The focusing lens of a welding head sits in a round cell that slides up and down in its block. The operator should trim it by at least ±2 mm from outside with a screwdriver, see where it stands, and find it there next week.

Take the block's front face as zero, outward positive. A reamed 14 mm bore leads in to the cell, whose surface is at −6.5. A groove runs round the cell, 4.04 mm wide and 2.5 deep, level with the bore's centre. The cell has 3 mm free each way. A 5 mm thick cover with a scale goes on the front: an 18.2 mm recess 2.7 deep, then a 14.2 mm hole. There is room under it for a 14 × 1.5 O-ring.

Loads are a few newtons. Keep dust out. 300 a year.

Turning has to become a short straight stroke, and an eccentric pin in the cell's groove does that with one moving piece. The dial is turned from 6061-T6.

Its body is 13.96 mm across, a close running fit in the 14 mm bore. A hole for a 4 mm dowel pin is reamed 2.5 mm off centre, so a quarter turn either way moves the lens ±2.5 mm, inside the 3 mm that is free. The hole still has 2.5 mm of wall.

An 18 mm collar, 1.5 mm thick, rests on the block's face and is caught under the cover. The O-ring, squeezed between collar and cover to 1.2 mm, keeps dust out and brakes the dial so that it stays where it is set.

The front ends flush with the cover. A slot 1.6 mm wide takes the screwdriver and runs out at one side only, so it also points at the scale.

The part in build123d (millimetres):

```python
"""Focus dial. It lies along z, which points outward; the block's front face is at z = 139."""

import math
from collections import namedtuple
from build123d import *

Holes = namedtuple("Holes", "name kind axis mouth end d spots fine", defaults=[0])


def pitch_of(hole):
    return hole.fine or PITCH[hole.d]


ORIGIN = (0, 0)
LEAD = 0.5
SLIP = 0.04
PITCH = {3: 0.5, 4: 0.7, 5: 0.8, 6: 1, 8: 1.25, 10: 1.5, 16: 2}
BEAM = (118, 0)
LOWER_FRONT = 139
CELL_D = 29
DIAL_D = 14
DIAL_COLLAR = (18, 1.5)
DIAL_PIN = 4
DIAL_THROW = 2.5
DIAL_FACE = LOWER_FRONT + 5
DIAL_HOLES = [Holes("pin", "ream", "Z", BEAM[0] + CELL_D / 2 + 0.3, LOWER_FRONT + 2.2, DIAL_PIN, [(DIAL_THROW, 0)]),
              Holes("screwdriver slot and pointer", "slot", "Z", DIAL_FACE, DIAL_FACE - 1.5, 1.587, [(-3, 0), (DIAL_D / 2, 0)])]
ADD, CUT = Mode.ADD, Mode.SUBTRACT
WAYS = {"X": Vector(1, 0, 0), "Y": Vector(0, 1, 0), "Z": Vector(0, 0, 1)}


def point(axis, level, spot=ORIGIN):
    u, v = spot[:2]
    return Vector({"X": (level, u, v), "Y": (u, level, v), "Z": (u, v, level)}[axis])


def seat(axis, level=0, spot=ORIGIN, way=1, turn=0):
    """A place whose z runs along the axis, or against it."""
    return Plane(point(axis, level, spot), x_dir=point(axis, 0, (1, 0)), z_dir=WAYS[axis] * way).location * Rot(0, 0, turn)


def outline(corners, r=0):
    """A polygon whose corners are rounded by r, or by their own third number, as far as its sides allow."""
    points = [Vector(c[:2]) for c in corners]
    sides = [b - a for a, b in zip(points, points[1:] + points[:1])]
    turns = [math.radians(sides[k - 1].get_angle(side)) for k, side in enumerate(sides)]
    backs = [(c[2] if len(c) > 2 else r) * math.tan(turn / 2) for c, turn in zip(corners, turns)]
    room = [0.96 * side.length / max(a + b, 1e-9) for side, a, b in zip(sides, backs, backs[1:] + backs[:1])]
    bends = []
    for k, p in enumerate(points):
        back, before, after = backs[k] * min(1, room[k - 1], room[k]), sides[k - 1].normalized(), sides[k].normalized()
        bends.append([p - before * back, p + (after - before).normalized() * back * math.tan(turns[k] / 4), p + after * back] if back else [p])
    edges = []
    for bend, following in zip(bends, bends[1:] + bends[:1]):
        edges += [Edge.make_three_point_arc(*bend)] if len(bend) > 1 else []
        edges.append(Edge.make_line(bend[-1], following[0]))
    return Face(Wire(edges))


def plane_across(axis, level):
    return seat(axis, level, way=-1 if axis == "Y" else 1)


def turned(axis, profile, spots=(ORIGIN,), mode=ADD):
    """Revolves a closed profile of (diameter, level) about each spot."""
    ring = revolve(Plane.XZ * outline([(p[0] / 2, *p[1:]) for p in profile]), Axis.Z, mode=Mode.PRIVATE).solid()
    rings = [seat(axis, 0, spot, turn=37) * ring for spot in spots]
    return rings[0] if mode == Mode.PRIVATE else add(rings, mode=mode)


def slot_face(a, b, width):
    with BuildSketch(mode=Mode.PRIVATE) as sketch:
        SlotCenterPoint((Vector(a) + Vector(b)) / 2, b, width)
    return sketch.face()


def drill(holes):
    for hole in holes:
        way, d, mouth, end = math.copysign(1, hole.end - hole.mouth), hole.d, hole.mouth, hole.end
        if hole.kind == "slot":
            add(extrude(plane_across(hole.axis, mouth) * slot_face(*hole.spots, d), end - mouth, dir=WAYS[hole.axis], mode=Mode.PRIVATE), mode=CUT)
            continue
        wall = [(d + 2 * LEAD, mouth), (d, mouth + way * LEAD)] if hole.kind == "bore" else [(d, mouth)]
        floor = [(0, end)]
        if hole.kind == "tap":
            core, below = d - pitch_of(hole), end + way * 2 * pitch_of(hole)
            floor = [(core, end), (core, below), (0, below + way * 0.3 * core)]
        turned(hole.axis, [(0, mouth), *wall, (d, end), *floor], hole.spots, CUT)


def stepped(start, outside, inside=(), lead=LEAD):
    """The profile of a turned piece from runs of (diameter, up to level), with a lead-in on every outer corner."""
    def run(steps):
        levels = [start] + [level for _, level in steps]
        return [(d, z) for (d, _), a, b in zip(steps, levels, levels[1:]) for z in (a, b)]
    corners = [Vector(d / 2, z) for d, z in run(outside) + run(inside or [(0, outside[-1][1])])[::-1]]
    profile = []
    for k, p in enumerate(corners):
        before, after = p - corners[k - 1], corners[(k + 1) % len(corners)] - p
        if p.X and before.cross(after).Z > 0 and min(before.length, after.length) > 2.2 * lead:
            profile += [p - before.normalized() * lead, p + after.normalized() * lead]
        else:
            profile.append(p)
    return [(2 * p.X, p.Y) for p in profile]


FOCUS_DIAL = stepped(DIAL_HOLES[0].mouth, [(DIAL_D - SLIP, LOWER_FRONT), (DIAL_COLLAR[0], LOWER_FRONT + DIAL_COLLAR[1]), (DIAL_D - SLIP, DIAL_FACE)], lead=0.3)
profile = FOCUS_DIAL
holes = DIAL_HOLES

with BuildPart() as part:
    turned("Z", profile)
    drill(holes)

result = part.part
```
